Under each motor of a drone, two narrow clamps grip the arm tube. Their lower ends need tying together. Take the motor's axis as datum, with x along the tube.

- Clamps: 8 mm along the tube and 38 mm wide, centred at x ±22.
- Each is met by two M3 screws from below, at y ±15.5. One fastens this part; the other also pinches the clamp. Their heads are 5.5 mm across and bear on this part.
- The drone stands on those heads when parked on damp ground.
- Cooling air should reach the motor, up to 48 mm across, from below.
- The clamps share a hover lift of 24.5 N; this part only keeps them square to each other.
- It flies at the end of an arm, so weight counts.
- Yearly need: 1,800.

This part is a light tie, so a flat plate of 2 mm FR4 is enough, drilled and routed in one piece. It is insulating and does not rust on wet grass.

Its ends are 38 mm wide to match the clamps, and it reaches 27 mm either way from the motor's axis, so all four screw heads bear fully on it. The holes are 3.4 mm, a plain clearance for M3.

A 36 mm window in the middle saves weight and lets air up to the motor. In a straight 38 mm strip that window would leave only 1 mm at each side. The plate therefore swells to 46 mm there, which keeps a 5 mm band, and 15 mm radii blend the swelling into the ends.

CAD program (build123d, mm):

```python
"""Lower plate."""

from build123d import *

PLATE_T = 2  # thickness of this plate
EDGE_R = 1.5  # small corners of routed plates
M3_CLEAR = 3.4
CLAMP_W = 38
CLAMP_BOLT_PITCH = 31  # across the tube
MOTOR_CLAMP_PITCH = 44
MOUNT_HALF = 27  # motor axis to the square end of each plate
MOTOR_SEAT_D, SEAT_BLEND_R = 46, 15
TIP_R, TIP_CORNER_R = 32, 13
LOWER_WINDOW_D = 36  # lightens the lower plate and lets air through to the motor


def mount_outline(tip=None):
    """A strip as wide as the clamps that swells round the motor; with a tip, it runs on to a rounded end."""
    with BuildSketch() as outline:
        Rectangle(2 * MOUNT_HALF, CLAMP_W)
        if tip:
            with BuildSketch(mode=Mode.PRIVATE) as end:
                Rectangle(tip, CLAMP_W, align=(Align.MIN, Align.CENTER))
                with Locations((tip - TIP_R, 0)):
                    Circle(TIP_R, mode=Mode.INTERSECT)
                fillet(end.vertices().filter_by_position(Axis.X, MOUNT_HALF, tip - 1), TIP_CORNER_R)
            add(end.sketch)
        Circle(MOTOR_SEAT_D / 2)
        fillet([v for v in outline.vertices() if abs(abs(v.X) - MOUNT_HALF) < 0.01], EDGE_R)
        fillet([v for v in outline.vertices() if abs(v.X) < MOTOR_SEAT_D / 2 and abs(abs(v.Y) - CLAMP_W / 2) < 0.01], SEAT_BLEND_R)
    return outline.sketch


with BuildPart() as plate:
    extrude(mount_outline(), PLATE_T)
    with BuildSketch():
        Circle(LOWER_WINDOW_D / 2)
        # A bolt and a mount screw under each clamp
        with GridLocations(MOTOR_CLAMP_PITCH, CLAMP_BOLT_PITCH, 2, 2):
            Circle(M3_CLEAR / 2)
    extrude(amount=PLATE_T, mode=Mode.SUBTRACT)

result = plate.part
```
